- Makes two gripper jaws move equally and oppositely. It sits between two racks and swings 65 degrees a stroke.
- Racks: module 0.8, 20 degrees, pitch lines 22.4 mm apart on opposite sides of the pinion's axis. They are cut in 7.95 mm round rods, so their teeth are only 4.4 mm wide at the pitch line.
- Turns on a bought needle bearing, 3 x 6.5 x 6, pressed in.
- Room: a round pocket of 24.6 mm, 6.2 mm between floor and cover.
- It is dropped in along its own axis, once both racks are in place.
- Load: up to 93 N from each rack, both in the same direction.
- 500 a year, for two million cycles.

Pitch lines 22.4 mm apart at module 0.8 give 28 teeth. The tips come to 24 mm, 0.3 mm a side inside the pocket. A width of 6 mm covers the bearing and the racks' teeth, and leaves 0.1 mm of float a side.

Static strength is easy. 93 N on 4.4 mm of tooth is about 75 MPa at the root with a form factor of 0.35. Wear over two million cycles matters more, since the same few teeth do all the work. So I hob it in 16MnCr5 and case-harden it.

The teeth are 0.04 mm thin, to run free between two racks at once. Their ends are chamfered, so the pinion slides in between the racks at assembly. The bore is ground after hardening to 6.49 mm, the tight fit that the bearing's thin cup needs to become round.

The model, in build123d:

```python
"""Pinion."""

import math
from build123d import *

LEAD_IN = 0.3
DRILL_POINT = 118
MODULE, TEETH, PRESSURE_ANGLE, BACKLASH = 0.8, 28, 20, 0.04
PINION_WIDTH = 6
NEEDLE_SEAT_D = 6.49
PITCH_R = MODULE * TEETH / 2
TOOTH_PITCH = math.pi * MODULE
UP = (0, 0, 1)
DOWN = (0, 0, -1)


def facing(normal, *points):
    """Places at the points, with their Z along the normal."""
    return [Plane(origin=point, z_dir=normal).location for point in points]


def point_length(d):
    return d / 2 / math.tan(math.radians(DRILL_POINT / 2))


def hole(*steps, mouth=0.0, point=False):
    """A stepped hole down from z = 0: steps of (diameter, depth), a 45 degree mouth, a flat floor or a drill point."""
    outline, top = [(0, 0)], mouth
    if mouth:
        outline.append((steps[0][0] / 2 + mouth, 0))
    for d, depth in steps:
        outline += [(d / 2, -top), (d / 2, -depth)]
        top = depth
    outline.append((0, -top - (point_length(steps[-1][0]) if point else 0)))
    with BuildPart() as cutter:
        with BuildSketch(Plane.XZ):
            Polygon(*outline[::-1], align=None)
        revolve(axis=Axis.Z)
    return cutter.part


# Involute spur pinion
angle = math.radians(PRESSURE_ANGLE)
base, root, tip = PITCH_R * math.cos(angle), PITCH_R - 1.25 * MODULE, PITCH_R + MODULE

def flank(r, side):
    roll = math.acos(min(base / r, 1))
    turn = (TOOTH_PITCH / 2 - BACKLASH) / 2 / PITCH_R + math.tan(angle) - angle - math.tan(roll) + roll
    return r * math.cos(turn), side * r * math.sin(turn)

with BuildSketch() as tooth:
    with BuildLine():
        for side in (-1, 1):
            Polyline((0, 0), flank(base, side))
            Spline([flank(base + (tip - base) * k / 5, side) for k in range(6)])
        ThreePointArc(flank(tip, -1), (tip, 0), flank(tip, 1))
    make_face()
with BuildPart() as pinion:
    with BuildSketch():
        Circle(root)
        with PolarLocations(0, TEETH):
            add(tooth.sketch)
    extrude(amount=PINION_WIDTH)
    # Tooth ends chamfered, to slide in between the racks
    with BuildSketch(Plane.XZ):
        for z, inward in ((0, 1), (PINION_WIDTH, -1)):
            Polygon((tip - LEAD_IN - 1, z - inward), (tip + 1, z - inward), (tip + 1, z + inward * (LEAD_IN + 1)), align=None)
    revolve(axis=Axis.Z, mode=Mode.SUBTRACT)
    with Locations(facing(UP, (0, 0, PINION_WIDTH)) + facing(DOWN, (0, 0, 0))):
        add(hole((NEEDLE_SEAT_D, PINION_WIDTH), mouth=LEAD_IN), mode=Mode.SUBTRACT)

result = pinion.part
```
